The lower end of a prosthetic shock absorber needs a closing piece that guides the sliding tube and keeps it captive. Heights are from the housing's lower face, where the outside is 47 mm across.

The housing offers an M44 × 1 thread, 6 mm deep, then a locating bore of 42.4 up to 13. Four M3 grub screws in the housing press on the piece there, at 9.6, and lock it. The tube is 33.9 mm across and runs in a lined bush 37 mm outside and 8 long, centred at −13. Above the bush lie a rubber ring and a washer, 39 mm across, and the tube's 39 mm head; a cup's skirt of the same size follows, and bulges by 0.2 mm to each side under load. A wiper must be held at the lower end. A clamp on the tube begins at −32.5, and this piece travels 10 mm toward it.

The bush presses sideways with up to 4.6 kN at each step. The spring's preload pulls with 0.8 kN. Mud and salt water reach it. 1,000 a year; a clinic must be able to unscrew it.

It sits where mud and salt collect, so I use grade 2 titanium, which needs no coating there, and turn it from tube.

The side load decides the wall. It bends the thinnest ring, at the thread's relief, with 4.6 kN × 13.75 mm = 63 N m. With 42.4 mm outside and 39.5 inside, that gives about 34 MPa in plain bending. With local effects I expect up to 130, still within this soft grade. A spigot beyond the thread fits the housing's bore with 0.05 mm of play, so the spigot locates the collar and the thread only pulls.

The 39.5 mm bore clears the tube's head by 0.25 mm all round, but the bulging skirt by only about 0.05, so a test must show whether they touch. The test is made with the grub screws tight, as they press the spigot's 1.4 mm wall inward. The bore ends in a step at the bush, where ring and washer lie and stop the head from coming out. Below the bush a groove takes the wiper.

The outside is 47 mm, rounded in toward the bottom, with four spanner flats 44.5 mm across. It ends at −21.5, which leaves 1 mm to the clamp at full stroke.

The part in build123d (millimetres):

```python
"""Collar."""

from functools import cache
from math import sqrt
from build123d import *

SEAM_D = 47
COLLAR_H, COLLAR_ROUND, COLLAR_R = 21.5, 9, 12
FLATS_AF = 44.5
FLATS_TOP = -11.3
FLATS_BLEND = 1.5
WIPER_NECK = 36.8
THREAD_D = 44
THREAD_L = 6
RELIEF_W = 1.5
RELIEF_DEEP = 0.8
RELIEF_R = 0.6
PILOT_D, SPIGOT_BORE, SPIGOT_L, SPIGOT_PLAY = 42.4, 39.5, 12.5, 0.05
WIPER_D, WIPER_FROM, WIPER_W, LAND_D = 39, -20, 2, 34.6
BUSH_D, BUSH_FROM, BUSH_L, BUSH_LEAD = 37, -17, 8, 0.6
ROOT = 0.4
BREAK = 0.3
FAR = 60  # beyond any piece's side
BUSH_TOP = BUSH_FROM + BUSH_L


def at_corner(sketch, *points):
    return [sketch.vertices().sort_by_distance(p)[0] for p in points]


def turned(section):
    """A section drawn as (radius, z), turned about z."""
    return revolve(Plane.XZ * section, Axis.Z)


def across(side, mode=Mode.ADD):
    """A side view, drawn out across the whole part."""
    return extrude(Plane.XZ.offset(FAR) * side, 2 * FAR, dir=(0, 1, 0), mode=mode)


def collar_section():
    r, pilot, root, bore = SEAM_D / 2, (PILOT_D - SPIGOT_PLAY) / 2, THREAD_D / 2 - RELIEF_DEEP, SPIGOT_BORE / 2
    side, low = (r, COLLAR_ROUND - COLLAR_H), (r - COLLAR_R + sqrt(COLLAR_R**2 - COLLAR_ROUND**2), -COLLAR_H)
    with BuildSketch() as section:
        with BuildLine():
            Polyline(side, (r, 0), (root, 0), (root, RELIEF_W), (THREAD_D / 2, RELIEF_W), (THREAD_D / 2, THREAD_L),
                     (pilot, THREAD_L + RELIEF_DEEP), (pilot, SPIGOT_L), (bore, SPIGOT_L), (bore, BUSH_TOP),
                     (BUSH_D / 2 + BREAK, BUSH_TOP), (BUSH_D / 2, BUSH_TOP - BUSH_LEAD), (BUSH_D / 2, BUSH_FROM), (LAND_D / 2, BUSH_FROM),
                     (LAND_D / 2, WIPER_FROM + WIPER_W), (WIPER_D / 2, WIPER_FROM + WIPER_W), (WIPER_D / 2, WIPER_FROM),
                     (WIPER_NECK / 2, WIPER_FROM), (WIPER_NECK / 2, -COLLAR_H), low)
            RadiusArc(low, side, -COLLAR_R)
        make_face()
        chamfer(at_corner(section, (pilot, SPIGOT_L), (bore, SPIGOT_L)), BREAK)
        fillet(at_corner(section, (root, 0), (root, RELIEF_W)), RELIEF_R)
        fillet(at_corner(section, (bore, BUSH_TOP)), ROOT)
    return section.sketch


@cache
def make_collar():
    with BuildSketch() as flat:
        with Locations((FLATS_AF / 2, FLATS_TOP)):
            RectangleRounded(COLLAR_H, COLLAR_H, FLATS_BLEND, align=(Align.MIN, Align.MAX))
    with BuildPart() as part:
        turned(collar_section())
        with PolarLocations(0, 4, 45):
            add(across(flat.sketch, Mode.PRIVATE), mode=Mode.SUBTRACT)
    return part.part


result = make_collar()
```
